The fixed half of a drone arm's fold. x runs outward along the arm from the joint face, y toward the pivot.
- Arm root: eight-sided aluminium bar, 30 mm across flats, corners R 6.5, ending at x = -18. M3 threads: top and bottom at x = -54 and -24, both sides at -56 and -28.
- Pivot: M4 bolt along z at y = 23, through a knuckle 33.9 mm long with 11 mm collars.
- The moving half's spigot fills x = 0 to 28 and butts at x = 0, where y is negative. It tapers from 33.2 mm at x = 28 to 32.66 mm at x = 0, where a 0.4 mm chamfer breaks its edge.
- A lock sleeve screws over both halves from x = 7.5: root 38 mm, pitch 4, ridge 1.5 high and 2.6 wide, 30 degree flanks. This half carries the thread where y is negative, and takes 900 N of pull.
- An 8 mm harness and a 6 mm hose pass through and bend at three diameters or more.
- Bending: 36 N m about y, either way.
- The body's wall starts at x = -75.
- 8,000 a year.

Socket, ears, half thread and cable guide come from one moulding in glass-filled nylon, parted on the middle plane with slides at the ends and sides. But for the thread, the part is alike above and below that plane, since the load may come either way.

The root must sit closely along its whole length, and draft would spoil that. So its seat is moulded undersize and milled to 30.1 mm across flats, 48 mm long, with eight screws round it.

The half shell with the thread is 2.3 mm thick at its outer end and thickens toward its root, where the sleeve's pull enters; an R 0.6 eases that corner. The thread's ends fall in the gap between the two halves.

The ears are 6 mm thick and stand 34 mm apart, which leaves 0.1 mm for the knuckle. Pockets between ribs keep the heavy band behind them from sinking.

A curved wall of R 20.5 on the pivot's side carries the lines. The harness then bends at 24.5 mm, just over three diameters.

CAD program (CadQuery, mm):

```python
"""Inner hinge."""

import math
import cadquery as cq

DRAFT = 0.75
SLIDE_DRAFT = 0.55
SIDES = (-1, 1)
CLEAR_M3 = 3.4
LOCK_FORM = (1.5, 2.6)
WALL = 2.5
COVE = WALL / 2
SEAT_COVE = 0.6
ROOT_PLAY = 0.05
ROOT_LEAD = 0.8
ROOT_FLATS = 30
ROOT_CORNER = 6.5
TUBE_START = 18
ROOT_OUT = -18
HINGE_WAY = 28
GUIDE_X, GUIDE_R, GUIDE_WALL, GUIDE_POCKET, WAY_LEAD = 17, 20.5, 1.8, 3.5, 0.4
HINGE_D, HINGE_START, HINGE_STEP, BAND_START, HINGE_PAD = 38, -66, -61, -13, 14
HINGE_TOP_SCREWS, HINGE_SIDE_SCREWS = (-54, -24), (-56, -28)
PIVOT_Y, EAR_R, EAR_IN, EAR_OUT, KNUCKLE_R = 23, 7, 17, 23, 6
BUSH_BORE = 4.1
SPIGOT_D = 33.2
LOCK_D = 38
LOCK_PITCH = 4
LOCK_START = 7.5
LOCK_END = 28
ALONG_X = cq.Location(cq.Plane.named("YZ"))
ALONG_Y = cq.Location(cq.Plane.named("XZ"))


def tan(angle):
    return math.tan(math.radians(angle))


def sin(angle):
    return math.sin(math.radians(angle))


def cos(angle):
    return math.cos(math.radians(angle))


def closed(half):
    """An outline from its left half."""
    return [*half, *((x, -y) for x, y in reversed(half) if y)]


def offset_outline(outline, by):
    """The outline with every side moved inward."""
    turn = math.copysign(1, sum(a[0] * b[1] - b[0] * a[1] for a, b in zip(outline, [*outline[1:], outline[0]])))
    moved = []
    for a, b, c in zip([outline[-1], *outline[:-1]], outline, [*outline[1:], outline[0]]):
        m, n = (cq.Vector(p[1] - q[1], q[0] - p[0]).normalized() * turn for p, q in ((a, b), (b, c)))
        moved.append((cq.Vector(*b) + (m + n) * (by / (1 + m.dot(n)))).toTuple()[:2])
    return moved


def solid_of(rings):
    faces = [cq.Face.makeFromWires(cq.Wire.makePolygon([cq.Vector(*p) for p in ring], close=True)) for ring in rings]
    return cq.Solid.makeSolid(cq.Shell.makeShell(faces))


def drafted(outline, start, end, draft=DRAFT, inset=0.0):
    """A flat-sided prism from z = start to z = end, which narrows on its way by the draft."""
    a = [(*p, start) for p in offset_outline(outline, inset)]
    b = [(*p, end) for p in offset_outline(outline, inset + abs(end - start) * tan(draft))]
    return solid_of([a, b, *([a[k - 1], a[k], b[k], b[k - 1]] for k in range(len(a)))])


def rectangle(x0, x1, y0, y1):
    return [(x0, y0), (x1, y0), (x1, y1), (x0, y1)]


def octagon(flats):
    return [(flats / 2 / cos(22.5) * cos(a), flats / 2 / cos(22.5) * sin(a)) for a in (22.5 + 45 * k for k in range(8))]


def round_octagon(flats, corner):
    points = octagon(flats)
    return cq.Sketch().polygon([*points, points[0]]).vertices().fillet(corner)


def post(at, d, start, end, draft=DRAFT):
    """A round boss or core pin of diameter d at z = end, wider toward z = start by the draft."""
    foot, way, high = cq.Vector(*at, start), cq.Vector(0, 0, end - start), abs(end - start)
    if draft:
        return cq.Solid.makeCone(d / 2 + high * tan(draft), d / 2, high, foot, way)
    return cq.Solid.makeCylinder(d / 2, high, foot, way)


def coved(core, radius):
    """Grows a core that is drawn undersize by the radius. Its edges, which are the moulding's inside corners, come out round."""
    skin = max(core.shell([], radius).Shells(), key=lambda shell: shell.Area())
    return cq.Solid.makeSolid(skin)


def turned(profile):
    """A round body from its half section: (length, radius) about X."""
    return cq.Workplane("XZ").polyline(profile).close().revolve(360, (0, 0), (1, 0))


def thread_ridge(d, pitch, form, start, turns):
    """The half turns, one to each pitch, of a right-handed ridge about Z on a bolt of root diameter d."""
    high, wide = form
    root = d / 2
    section = [(root + up, start + s * (wide / 2 - up * tan(30))) for up, s in ((-0.3, -1), (high, -1), (high, 1), (-0.3, 1))]
    helix = cq.Wire.makeHelix(pitch, pitch / 2, root, center=cq.Vector(0, 0, start))
    ridge = cq.Workplane("XZ").polyline(section).close().sweep(helix, isFrenet=True).val()
    return [ridge.moved(cq.Location((0, 0, k * pitch), (0, 0, 1), 20)) for k in range(turns)]


def socket_core(floor, length):
    """The eight-sided seat of an arm root; milled, since it must grip without draft"""
    return cq.Workplane("YZ", origin=(floor, 0, 0)).placeSketch(round_octagon(ROOT_FLATS + 2 * ROOT_PLAY, ROOT_CORNER)).extrude(length)


def root_holes():
    """Tapped M3 holes of the arm root: station along it, and turn about it from the top."""
    return [(x, turn) for x in HINGE_TOP_SCREWS for turn in (0, 180)] + [(x, turn) for x in HINGE_SIDE_SCREWS for turn in (90, 270)]


HINGE_SEAT = HINGE_D / 2 - 0.6
HINGE_GAP = 0.25
CELL_COVE = 0.5


def hinge_screw_places():
    return [cq.Location((x, 0, 0), (1, 0, 0), turn) * cq.Location((0, 0, HINGE_SEAT)) for x, turn in root_holes()]


LOCK_THREAD = LOCK_START + 1.8
LOCK_RIDGES = 4
LOCK_PHASE = 70


def lock_thread():
    """It begins and ends in the gap between the halves, where its ends hold neither in its mould."""
    place = ALONG_X * cq.Location((0, 0, LOCK_PITCH * LOCK_PHASE / 360), (0, 0, 1), LOCK_PHASE)
    return [turn.moved(place) for turn in thread_ridge(LOCK_D, LOCK_PITCH, LOCK_FORM, LOCK_THREAD, LOCK_RIDGES)]


def guide_drum(way, inset=0.0):
    return post((way * GUIDE_X, PIVOT_Y), 2 * (GUIDE_R - inset), -HINGE_WAY, HINGE_WAY, 0)


def line_way(way, d):
    """The rooms in a hinge half's bore. A curved wall on the pivot's side, cored from behind, carries harness and hose round the fold at three diameters' radius."""
    r, back = d / 2, TUBE_START + 1
    mouth = r + GUIDE_X * tan(DRAFT)

    def room(*profile):
        return turned([(way * x, radius) for x, radius in ((profile[0][0], 0), *profile, (profile[-1][0], 0))])

    nose = post((way * GUIDE_X, PIVOT_Y - GUIDE_R + GUIDE_WALL / 2), GUIDE_WALL, -HINGE_WAY, HINGE_WAY, 0)
    return [room((-0.5, mouth + WAY_LEAD + 0.5), (WAY_LEAD, mouth), (GUIDE_X, r)).cut(guide_drum(way)),
            room((GUIDE_POCKET, r - (GUIDE_X - GUIDE_POCKET) * tan(DRAFT)), (GUIDE_X, r)).intersect(guide_drum(way, GUIDE_WALL)),
            room((GUIDE_X, r), (back, r + (back - GUIDE_X) * tan(DRAFT))).cut(nose)]


def root_seat():
    """As moulded, with stock for the mill."""
    length = ROOT_OUT - HINGE_START + 1
    section = round_octagon(ROOT_FLATS - 0.8 + 2 * length * tan(SLIDE_DRAFT), ROOT_CORNER + 1)
    return cq.Workplane("YZ", origin=(HINGE_START - 1, 0, 0)).placeSketch(section).extrude(length, taper=SLIDE_DRAFT)


def hinge_cell(outline, mouth, floor):
    """A pocket between a hinge's ribs."""
    return coved(drafted(outline, mouth, floor + math.copysign(CELL_COVE, mouth - floor), inset=CELL_COVE), CELL_COVE)


def inner_hinge_moulding():
    """The fixed half: socket for the root, two ears, one half of the lock thread, and a guide for the lines."""
    side = HINGE_D / 2
    ear = [(BAND_START, -12), (-0.6, -12), (-0.6, -5), (2, 8), *((EAR_R * cos(a), PIVOT_Y + EAR_R * sin(a)) for a in range(-15, 136, 30)), (BAND_START, 17)]
    hinge = turned([(HINGE_START, 0), (HINGE_START, side - 0.7), (HINGE_STEP, side - 0.6), (HINGE_STEP + 0.2, side), (-HINGE_GAP, side), (-HINGE_GAP, 0)])
    band = drafted(closed([(side, 0), (side - 0.2, -EAR_IN - 1), (8, -EAR_IN - 2), (-12, -EAR_OUT), (-side - 2, -13), (-side - 2.3, 0)]), BAND_START - 2, 0, 0).moved(ALONG_X)
    behind = (
        cq.Workplane(obj=drafted(rectangle(HINGE_STEP, BAND_START - 0.2 - COVE, -30, 30), 0, 30, -SLIDE_DRAFT))
        .cut(post((0, 0), HINGE_D + 2 * COVE, HINGE_START, 0, 0).moved(ALONG_X))
        .solids().val()
    )
    band = (
        cq.Workplane(obj=band)
        .intersect(drafted(rectangle(HINGE_STEP, -HINGE_GAP, -30, 30), 0, 30, SLIDE_DRAFT))
        .cut(coved(behind, COVE))
    )
    hinge = hinge.union(band).union(band.mirror("XY"))
    bore = SPIGOT_D / 2 + 0.1
    # The half shell thickens toward its root, and carries the butt face at x = 0
    shell = turned([(-1, 12), (-1, side + 0.9), (0.5, side + 0.9), (LOCK_START - 1, LOCK_D / 2), (LOCK_END - 0.8, LOCK_D / 2), (LOCK_END, LOCK_D / 2 - 0.6), (LOCK_END, bore),
                    (0, bore - LOCK_END * tan(SLIDE_DRAFT)), (0, 12)])
    shell = shell.edges(cq.selectors.RadiusNthSelector(1)).fillet(SEAT_COVE)
    for ridge in lock_thread():
        shell = shell.union(ridge)
    half = cq.Workplane("XZ", origin=(0, -HINGE_GAP, 0)).rect(100, 100).extrude(50)
    hinge = hinge.union(shell.intersect(half))
    hinge = hinge.cut(post((0, PIVOT_Y), 2 * KNUCKLE_R + 0.8, -EAR_IN, EAR_IN, 0))
    for way in SIDES:
        hinge = hinge.union(drafted(ear, way * EAR_IN, way * EAR_OUT))
        # Pockets between the ear's ribs
        for pocket in ([(-11, 15), (-11, 8), (-6.3, 16), (-7.3, 17.5)], [(-10.5, 5), (-7, 5), (-3, 15.5), (-4.3, 16)], [(-5, 5), (-0.5, 5), (0.5, 15), (-1.2, 15)], rectangle(-11, -2.3, -10, 3)):
            hinge = hinge.cut(hinge_cell(pocket, way * (EAR_OUT + 0.1), way * (EAR_OUT - 5.5)))
        # Flat pad for the screws, with its round boss
        hinge = hinge.union(drafted(rectangle(HINGE_STEP + 1, BAND_START - 3, -HINGE_PAD / 2, HINGE_PAD / 2), way * 16, way * (side + 0.1), 3))
        hinge = hinge.union(post(((HINGE_TOP_SCREWS[0] + HINGE_TOP_SCREWS[1]) / 2, 0), 11, way * 16, way * (side + 0.6), 3))
    # Cored grid in the band, on both sides
    rows = [(-5.3, 4.5, 16.2), (0.8, 4.5, 16.2)]
    cells = [(z, high, side + 3, floor) for z, high, floor in rows] + [(z, 5, -side - 1, -11.8) for z in (-15.8, 10.8)] + [(z, 3.2, -side - 1, -15.4) for z in (-9.2, 6)]
    for x in (-11.2, -5.8):
        for z, high, mouth, floor in cells:
            hinge = hinge.cut(hinge_cell(rectangle(x, x + 3.6, z, z + high), mouth, floor).moved(ALONG_Y))
    for way in SIDES:
        lattice = [([(-10.1, 11.8), (-6.7, 8.4), (-3.3, 11.8), (-6.7, 15.2)], 13)]
        lattice += [([(x, z), (x + dx, z), (x, z + dz)], floor) for x, dx in ((-11.4, 3.2), (-2, -3.2)) for z, dz, floor in ((7, 3.2, 14.5), (16.6, -3.2, 9.5))]
        for cell, floor in lattice:
            hinge = hinge.cut(hinge_cell([(x, way * z) for x, z in cell], side + 3, floor).moved(ALONG_Y))
    lead_in = drafted(octagon(ROOT_FLATS + 2 * ROOT_LEAD), HINGE_START - 0.1, HINGE_START + 3, 30).moved(ALONG_X)
    for core in (root_seat(), lead_in, *line_way(-1, HINGE_WAY)):
        hinge = hinge.cut(core)
    for place in hinge_screw_places():
        hinge = hinge.cut(post((0, 0), 6.4, 3, 0, 5).moved(place))
    return hinge


hinge = inner_hinge_moulding().cut(socket_core(ROOT_OUT, HINGE_START - ROOT_OUT - 1))
for place in hinge_screw_places():
    hinge = hinge.cut(post((0, 0), CLEAR_M3, 0, -5, 0).moved(place))
hinge = hinge.cut(cq.Workplane("XY", origin=(0, PIVOT_Y, 0)).circle(BUSH_BORE / 2).extrude(EAR_OUT + 1, both=True))

result = hinge
```
